Two legs lean together over our vehicle, 25 degrees off the vertical, and need a top that joins them and carries two devices. One per vehicle, 12 a year.

The origin is midway between the legs, on the top's underside. The legs' axes meet that face at x = ±153.4. They are rectangular tubes, 50 in the leaning direction and 80 across, with walls of 3.

Above sits a navigation scanner of 2.4 kg with a 115 x 120 base. It is tapped M6, 12 deep, at x and y = ±42. Below hangs a beacon of 0.35 kg on an M12 stud, 10 long, at the centre; its base is 64 across.

Cables of 6 and 5 mm come up inside the right leg. One goes to the scanner, the other back down to the beacon. Both legs also vent gas from the battery and must stay open at the top.

The devices weigh under 3 kg, so the top is one flat plate of S235, laser-cut and welded to the legs.

Cut at 25 degrees, a leg's end is 50 / cos 25° = 55 long. The plate is 377 x 130, which leaves 7 beyond each leg and 25 at its sides for the welds. The corners are rounded by 20.

A thickness of 10 suits both devices. The beacon's stud screws into an M12 thread of just that length. The scanner's M6 x 20 screws come from below through 6.6 holes and have 10 left for its 12 mm threads.

A hole of 34 over each leg lies inside the tube. The right one passes the cables and the left one stays free, so both vent. The beacon's lead returns through a 16 mm hole at x = 85, between the scanner's base and the leg. The outer edges are broken by 0.3 for the paint.

The part in FreeCAD (millimetres):

```python
"""Mast head."""

from math import radians, tan

import FreeCAD as App
import Part
from FreeCAD import Vector


def grid(xs, ys):
    return [(x, y) for x in xs for y in ys]


SIDES = (1, -1)  # right, left
CLEAR = {3: 3.4, 4: 4.5, 6: 6.6, 8: 9, 10: 11, 12: 13.5, 16: 17.5}  # ISO 273 medium
EDGE_BREAK = 0.3
MAST_X = 720
MAST_ANGLE = 25
MAST_H = 1215
MAST_PLATE_T = 10
LEG_HOLE = 34
MAST_HEAD_X = MAST_X - MAST_H * tan(radians(MAST_ANGLE))
NAV_SCREWS = grid((-42, 42), (-42, 42))


def holes(diameter, points):
    """Round holes through the plate."""
    return [Part.makeCylinder(diameter / 2, MAST_PLATE_T + 2, Vector(x, y, -1)) for x, y in points]


BEACON_HOLE = (85, 0)
LEAD_BORE = 16

length, width = 2 * MAST_HEAD_X + 70, 130
head = Part.makeBox(length, width, MAST_PLATE_T, Vector(-length / 2, -width / 2, 0))
corners = [e for e in head.Edges if abs(e.CenterOfMass.z - MAST_PLATE_T / 2) < 0.01]
head = head.makeFillet(20, corners)
outline = [e for e in head.Edges if abs(e.CenterOfMass.z - MAST_PLATE_T / 2) > 1]
head = head.makeChamfer(EDGE_BREAK, outline)

head = head.cut(
    holes(LEG_HOLE, [(s * MAST_HEAD_X, 0) for s in SIDES])
    + holes(CLEAR[6], NAV_SCREWS)
    + holes(12, [(0, 0)])
    + holes(LEAD_BORE, [BEACON_HOLE])
)

result = head
Part.show(result)
```
